- Keeps room light out of the gap between a microscope eyepiece and a camera lens.
- Datum: the top face of the eyepiece's flange. The flange is 42 mm across and 2 mm thick, its upper 1 mm tapering to 40.6 mm.
- Below it is a neck, 38.5 mm across and 2.5 mm high, then a 44 mm sleeve.
- The eyepiece's opening is 26 mm and must stay clear.
- The camera's barrel, 42 mm across, comes down on the axis to between 10 and 6 mm above the datum. Switched off, it stays 28 mm above, and the camera is then slid in sideways.
- A flat plate stands 27 mm from the axis.
- Pressed on by hand with under 15 N, stays on by itself, and can be pulled off by hand.
- Wiped with 70% ethanol; 400 a year.

A part that snaps over a rim and may brush a moving lens should be rubber. EPDM stands ethanol, and compression moulding suits a simple ring at 400 a year.

The bead has a 41 mm bore, so it stretches 0.5 mm a side over the flange. A cone of about 19 degrees, opening to 42.2 mm, starts it; I estimate a 6.5 N push, to be measured on the first mouldings. The bead is 2.2 mm high and closes in the 2.5 mm neck. Above it, a 41.8 mm groove grips the flange's rim.

A rib of 36 mm bore lands on the flange and shuts out light well outside the 26 mm opening. It is only 1 mm thick so that it can be stripped off the core. The bore then steps out to 43 mm, giving the barrel 0.5 mm a side. The cup ends 11.6 mm above the flange: it overlaps the barrel when the camera is on and clears it when off.

The model, in build123d:

```python
"""Light cup. Z = 0 is its lower end; the datum, the flange's top face, is at Z = 4.4."""

import math
from build123d import *

EDGE = 0.3  # broken edges
FLANGE_D = 42
FLANGE_H = 2
CUP_D = 45
BEAD_D, BEAD_H, BEAD_R = 41, 2.2, 0.15  # catches under the flange
GROOVE_D, GROOVE_H = FLANGE_D - 0.2, FLANGE_H + 0.2  # grips the flange's rim and leaves the bead room to close
MOUTH_D, MOUTH_H = FLANGE_D + 0.2, 1.7  # a cone under the bead starts it over the flange
CUP_STEPS = [(BEAD_D, BEAD_H), (GROOVE_D, GROOVE_H), (36, 1), (40, 1), (41.5, 1), (43, 8.6)]
CUP_H = sum(h for _, h in CUP_STEPS)
UP = (Align.CENTER, Align.CENTER, Align.MIN)


def boss(d, z, height, mode=Mode.ADD):
    with Locations((0, 0, z)):
        Cylinder(d / 2, height, align=UP, mode=mode)


def bore(d, z, height):
    boss(d, z, height, Mode.SUBTRACT)


def cone(lower_d, upper_d, z, height, mode=Mode.SUBTRACT):
    with Locations((0, 0, z)):
        Cone(lower_d / 2, upper_d / 2, height, align=UP, mode=mode)


def rims(part, *places):
    """The round edges at these (diameter, height)."""
    return [e for e in part.edges().filter_by(GeomType.CIRCLE) if any(math.dist((2 * e.radius, e.arc_center.Z), p) < 1e-3 for p in places)]


with BuildPart() as cup:
    boss(CUP_D, 0, CUP_H)
    z = 0
    for d, height in CUP_STEPS:
        bore(d, z, height)
        z += height
    cone(MOUTH_D, BEAD_D, 0, MOUTH_H)
    catch = (BEAD_D, BEAD_H), (GROOVE_D, BEAD_H)
    fillet(cup.edges().filter_by(GeomType.CIRCLE) - rims(cup, *catch), EDGE)
    fillet(rims(cup, *catch), BEAD_R)

result = cup.part
```
